A camera head is a rectangular aluminium tube, closed by a metal cover at each end. One of these seals each end against rain; 300 a year.

From the middle of the tube's lower outside edge:
- the tube is 212 mm wide and 116 high, its wall 3.5 mm; outer corners have radii of 5 mm below and 10 above;
- M4 screws sit 88 mm either side at 9 up, and 40 mm either side at 107 up, in solid ports about 10 mm wide inside the wall;
- the closed joint is 0.8 mm thick;
- the covers are stiff and flat.

Cameras and cables fill the tube, so its opening must stay clear. Covers are taken off for service and refitted, and the head stands in sun and frost.

The covers are stiff and flat, so a thin solid rubber is enough. I take 1 mm EPDM, which lasts outdoors; closing it to 0.8 squeezes it by a fifth.

The ring follows the tube's outside and is 4 mm wide, half a millimetre more than the wall. A small error in laying it on then costs little of the sealing width, and the opening stays clear.

At each screw the ring grows a land of 11 × 13 mm that covers the port, with a 4.5 mm hole. The screws also hold the limp ring in place while the cover goes on.

It is symmetrical from left to right, so it can be laid on either face, and one shape serves both ends. A laser cuts it from sheet without a die.

The model, in build123d:

```python
"""Head gasket, with x across and y up; the middle of the tube's lower outside edge lies at x = 0, y = 839."""

from build123d import *

CUT = Mode.SUBTRACT
CLEAR = {2.5: 2.9, 3: 3.4, 4: 4.5, 5: 5.5, 6: 6.6, 8: 9}
GASKET_T = 1
HEAD_Z = 839
TUBE_X = 106
TUBE_TOP = 955
TUBE_WALL = 3.5
LENS_Z = 904
PORTS = [(-88, 848), (88, 848), (-40, 946), (40, 946)]


def outline(points, inset=0.0):
    """A face through (x, y) or (x, y, r), where r rounds the corner and -r chamfers it, set in all round by inset."""
    with BuildSketch() as face:
        Polygon(*[p[:2] for p in points], align=None)
        for x, y, r in [p for p in points if len(p) > 2 and p[2]]:
            corner = face.vertices().sort_by_distance((x, y, 0))[0]
            fillet(corner, r) if r > 0 else chamfer(corner, -r)
        if inset:
            offset(amount=-inset, kind=Kind.INTERSECTION)
    flat = face.sketch.face()
    return flat if flat.normal_at().Z > 0 else -flat


def pierce(places, d, reach=8):
    """Holes through a thin wall, reach to both sides of places."""
    with Locations(*places):
        Cylinder(d / 2, 2 * reach, mode=CUT)


def head_outline(inset=0.0):
    return outline([(-TUBE_X, HEAD_Z, 5), (TUBE_X, HEAD_Z, 5), (TUBE_X, TUBE_TOP, 10), (-TUBE_X, TUBE_TOP, 10)], inset)


with BuildPart() as gasket:
    with BuildSketch():
        add(head_outline())
        add(head_outline(TUBE_WALL + 0.5), mode=CUT)
        with Locations(*[(x, z + (1 if z > LENS_Z else -1)) for x, z in PORTS]):
            RectangleRounded(11, 13, 3)
    extrude(amount=GASKET_T)
    pierce(PORTS, CLEAR[4])

result = gasket.part
```
